A volunteer turns this by hand to set the length of the drive rod in a prosthetic hand.

It joins two studs on one line, both 8.5 mm over the thread, 2.5 mm pitch and 1.3 mm deep: right-hand at the rear, left-hand at the front. At the nominal setting each is engaged by 10.5 mm. The rod must get 2.5 mm shorter and 7.5 mm longer from there without either stud turning. At the shortest setting the shoulders behind the studs are 29 mm apart. The forearm below and the parts overhead leave a clear radius of 8 mm round the rod's axis.

The rod carries up to 220 N, pull or push, at the shortest setting and 145 N at the longest. The threads must run without any finishing, and rubber plugs in the studs will press on them. Expect dust, sweat and 0 to 45 °C.

With opposite threads, one turn changes the rod by 5 mm, so the whole range takes two turns. A length of 23.5 mm lets the studs meet in the middle at the shortest setting, which makes a natural stop. At the longest, 10.5 − 3.75 = 6.75 mm of each thread remains engaged.

I print it solid in PETG, upright on its front face, so both threads form without support. The bore is 0.45 mm larger on the radius than the studs, which lets the threads run as printed. Both mouths are chamfered to start them.

The outside is 14.6 mm across, inside the 8 mm radius. Fourteen flutes, 1 mm deep, give fingers a hold and leave 1.6 mm of wall over the thread. The pull runs across the layers, but over some 82 mm²: 220/82 = 2.7 MPa. The rear end is domed.

The model, in CadQuery:

```python
"""Adjuster barrel. Along z from its domed end: a turnbuckle, right-hand at the dome and left-hand at the front."""

import math

import cadquery as cq

BARREL_LENGTH = 23.5
BARREL_D = 14.6
BARREL_DOME = 5
FLUTES, FLUTE_FROM, FLUTE_W, FLUTE_DEPTH = 14, 6.5, 1.9, 1
THREAD_D, THREAD_PITCH, THREAD_DEPTH, THREAD_FLAT = 8.5, 2.5, 1.3, 0.25  # coarse, to run as printed
THREAD_GAP = 0.45  # on the radius: 0.27 square to each flank, and 0.23 once the barrel's bore has shrunk


def thread(z0, z1, datum, hand, gap=0):
    """A threaded rod along z whose crest points to +x at the datum. hand: 1 right, -1 left; gap widens it for the nut."""
    crest, root = THREAD_D / 2 + gap, THREAD_D / 2 + gap - THREAD_DEPTH
    flat = 180 * THREAD_FLAT / THREAD_PITCH
    start = hand * 360 * (z0 - datum) / THREAD_PITCH

    def spot(r, angle):
        a = math.radians(start + angle)
        return (r * math.cos(a), r * math.sin(a))

    def flank(way):
        return [spot(crest - THREAD_DEPTH * k / 8, way * (flat + (180 - 2 * flat) * k / 8)) for k in range(9)]

    down, up = flank(1), flank(-1)[::-1]
    return (
        cq.Workplane("XY", origin=(0, 0, z0))
        .moveTo(*up[-1])
        .threePointArc(spot(crest, 0), down[0])
        .spline(down[1:], includeCurrent=True)
        .threePointArc(spot(root, 180), up[0])
        .spline(up[1:], includeCurrent=True)
        .close()
        .twistExtrude(z1 - z0, hand * 360 * (z1 - z0) / THREAD_PITCH)
    )


r, mouth, middle = BARREL_D / 2, THREAD_D / 2 + THREAD_GAP + 0.1, BARREL_LENGTH / 2
lead = THREAD_DEPTH + 0.3
barrel = (
    cq.Workplane("XZ")
    .polyline([
        (mouth + 0.5, 0), (mouth, 0), (mouth - lead, lead), (mouth - lead, middle - lead - 0.1),
        (mouth, middle - 0.1), (mouth, middle + 0.1), (mouth - lead, middle + lead + 0.1),
        (mouth - lead, BARREL_LENGTH - lead), (mouth, BARREL_LENGTH),
        (r - 0.8, BARREL_LENGTH), (r, BARREL_LENGTH - 0.8),
    ])
    .lineTo(r, BARREL_DOME)
    .tangentArcPoint((mouth + 0.5, 0), relative=False)
    .close()
    .revolve(360, (0, 0, 0), (0, 1, 0))
)

flute = (
    cq.Workplane("XY")
    .polyline([(-FLUTE_DEPTH, 0), (FLUTE_DEPTH, -FLUTE_W), (FLUTE_DEPTH, FLUTE_W)])
    .close()
    .extrude(BARREL_LENGTH)
    .val()
)
flutes = (
    cq.Workplane("XY", origin=(0, 0, FLUTE_FROM))
    .polarArray(r, 0, 360, FLUTES)
    .eachpoint(lambda loc: flute.moved(loc), useLocalCoordinates=True)
)

result = (
    barrel
    .cut(flutes)
    .cut(thread(-0.5, middle - 0.05, 0, 1, THREAD_GAP))
    .cut(thread(middle + 0.05, BARREL_LENGTH + 0.5, BARREL_LENGTH, -1, THREAD_GAP))
)
```
